We need the plate that closes each end of a guided vehicle's welded chassis, 48 a year. Heights count from the floor, x from the vehicle's middle.

It joins the side plates, whose inner faces are at x = ±555, and the top plate, whose underside is at 441. A bumper rail butts against its front, top face at 170, and brings up to 400 N. Wheel plates butt against its back, below 282; the side plates carry them.

On its front it carries two sensor brackets, each with M5 screws at heights 340 and 410, at x = -242 and x = 368. A junction box has M4 screws at x = ±82, height 250.

For service, a gearmotor 110 mm square, on a plate 210 × 116, must pass through lengthwise above the junction box. Fitters reach through as well. Indoor use.

Everything here is flat and the loads are small, so this is one laser-cut blank of 5 mm S235, welded in and powder coated with the chassis. At 5 mm the plate takes an M5 thread of six turns, so the brackets and the junction box screw straight into it and need no nuts behind.

The plate is 1110 wide and runs from 160 to 441. Its lower edge reaches 10 mm below the rail's top face, so the whole edge of the rail's flange meets the plate and can be welded.

The window is 400 wide and runs from 290 to 420. That leaves 14 mm over the height of the gearmotor's plate, and 42 mm from the window to the nearest bracket screws. Its corners have a 20 mm radius.

Hands go through the window, so the cut edges are broken by 0.3 mm. The blank is brushed for this before it is tapped.

The model, in FreeCAD:

```python
"""End bulkhead."""

import FreeCAD as App
import Part
from FreeCAD import Vector

FOLD = 4
HULL = 5
EDGE_BREAK = 0.3  # cut edges that a hand meets are broken so far; blanks too large or heavy for the tumbler are brushed
BODY_W = 1120
SHOULDER_Z = 445
FITTING_X = 305  # sensors, locks and hinges stand in two upright rows
SENSOR_W = 78
BRACKET_Z = 325
BRACKET_H = 100
BRACKET_FOOT = 36
JUNCTION_W = 150
JUNCTION_Z = 250
INSIDE_X = BODY_W / 2 - HULL
UNDER_TOP = SHOULDER_Z - FOLD
END_BULKHEAD_Z, END_WINDOW = 160, (400, 290, 420)  # the conveyor's gearmotor passes the window
EAR = 7  # a device's screws stand this far beyond its case
BOTH = (-1, 1)


def panel(u0, u1, v0, v1, r=0):
    """A rectangle of the sheet, by its edges."""
    plate = Part.makeBox(u1 - u0, HULL, v1 - v0, Vector(u0, 0, v0))
    if r:
        corners = [e for e in plate.Edges if abs(e.CenterOfMass.y - HULL / 2) < 0.001]
        plate = plate.makeFillet(r, corners)
    return plate


def holes(d, points):
    """Round holes in the sheet."""
    return [Part.makeCylinder(d / 2, HULL, Vector(x, 0, z), Vector(0, 1, 0)) for x, z in points]


def break_edges(part, t, size):
    """Breaks the free cut edges of the part, a sheet t thick, on both of its faces."""
    rims = [e for e in part.Edges if len(e.Vertexes) == 2 and abs(e.CenterOfMass.y - t / 2) > 0.001]
    return part.makeChamfer(size, rims)


BRACKET_SCREWS = [(SENSOR_W / 2 + BRACKET_FOOT - 12, z) for z in (15, BRACKET_H - 15)]
SENSOR_BRACKETS = [(side * FITTING_X, BRACKET_Z) for side in BOTH]
JUNCTION_HOLES = [(side * (JUNCTION_W / 2 + EAR), JUNCTION_Z) for side in BOTH]

bulkhead = panel(-INSIDE_X, INSIDE_X, END_BULKHEAD_Z, UNDER_TOP)
width, low, high = END_WINDOW
cuts = [panel(-width / 2, width / 2, low, high, 20)]
cuts += holes(5, [(x + dx, z + dz) for x, z in SENSOR_BRACKETS for dx, dz in BRACKET_SCREWS])
cuts += holes(4, JUNCTION_HOLES)
bulkhead = bulkhead.cut(cuts)
bulkhead = break_edges(bulkhead, HULL, EDGE_BREAK)

result = bulkhead
Part.show(result)
```
